A heavy drawer in a washed-down food machine runs on two telescopic rails, and this piece carries one of them. The rail is 730 mm long, 32 mm high and 22 mm thick, with five M5 threads in its back at 165 mm pitch about its middle. Two supports lie with their tops 31.5 mm below the rail's centre line; each has an M5 thread 12 mm in front of the rail's back, 355 mm to either side of its middle. The drawer's side moves right at the rail's front face, and its floor is level with the supports' tops. Fully out, the drawer puts 325 N on this rail, centred 706 mm from the rail's middle. Drawer widths vary slightly. 800 pieces are needed yearly.

A folded channel holds the rail upright and gives a foot to bolt down. It is 304 sheet, 3 mm thick, 54 mm high and 734 mm long, so it backs the whole rail.

The lower flange reaches 20 mm in from the rail's back and stops 2 mm short of the moving drawer. Its two holes are slots, 8 x 5.5 mm across the rail. They let the channel shift 1.5 mm either way and find the drawer's width before the bolts are tightened. The upper lip passes over the rail and stiffens the free edge.

With the drawer out, the load hangs 351 mm beyond the nearer support, which gives at most 114 N m. Through a slot the section's modulus is about 3,050 mm³, so the stress stays near 37 MPa. Holes and slots are symmetrical about the middle, so the same piece turned round serves the other side of the drawer.

CAD program (CadQuery, mm):

```python
"""Drawer channel."""

import cadquery as cq

CROSS_TOP = 502
CROSS_Y = (20, 705)
SHEET = 3
SCALE_HALF, SCALE_H, SCALE_LIP, SCALE_FLANGE, SCALE_BOLT_X, SCALE_SLOT = 150, 54, 20, 23, 135, 8
RAIL = (22, 730, 32)
RAIL_Y = 375
RAIL_Z = 533.5
RAIL_SCREWS = {"outer": [165 * k for k in range(-2, 3)], "inner": [140 * k for k in range(-2, 3)]}
CLEAR = {2.5: 2.9, 3: 3.4, 4: 4.5, 5: 5.5, 6: 6.6, 8: 9}

CHANNEL_LEN, CHANNEL_BOLT = RAIL[1] + 4, RAIL_Y - CROSS_Y[0]


def make_drawer_channel():
    """x from the drawer's middle, y from the rail's middle, z from the ground: the rail's back lies at x = 147, its centre line at z = 533.5.
    The slots let the channel find the drawer's width before the bolts are tightened."""
    low, high = CROSS_TOP, CROSS_TOP + SCALE_H
    inner, outer = SHEET, 2 * SHEET  # bend radii
    bend = SCALE_HALF - outer  # x where the bends begin
    channel = (
        cq.Workplane("XZ")
        .moveTo(SCALE_HALF - SCALE_LIP, high)
        .lineTo(bend, high)
        .tangentArcPoint((outer, -outer))
        .lineTo(SCALE_HALF, low + outer)
        .tangentArcPoint((-outer, -outer))
        .lineTo(SCALE_HALF - SCALE_FLANGE, low)
        .lineTo(SCALE_HALF - SCALE_FLANGE, low + SHEET)
        .lineTo(bend, low + SHEET)
        .tangentArcPoint((inner, inner))
        .lineTo(SCALE_HALF - SHEET, high - outer)
        .tangentArcPoint((-inner, inner))
        .lineTo(SCALE_HALF - SCALE_LIP, high - SHEET)
        .close()
        .extrude(CHANNEL_LEN / 2, both=True)
    )

    slots = (
        cq.Workplane("XY", origin=(0, 0, CROSS_TOP))
        .pushPoints([(SCALE_BOLT_X, s * CHANNEL_BOLT) for s in (-1, 1)])
        .slot2D(SCALE_SLOT, CLEAR[5])
        .extrude(SHEET)
    )
    screws = (
        cq.Workplane("YZ", origin=(SCALE_HALF, 0, RAIL_Z))
        .pushPoints([(y, 0) for y in RAIL_SCREWS["outer"]])
        .circle(CLEAR[5] / 2)
        .extrude(-SHEET)
    )
    return channel.cut(slots).cut(screws)


result = make_drawer_channel()
```
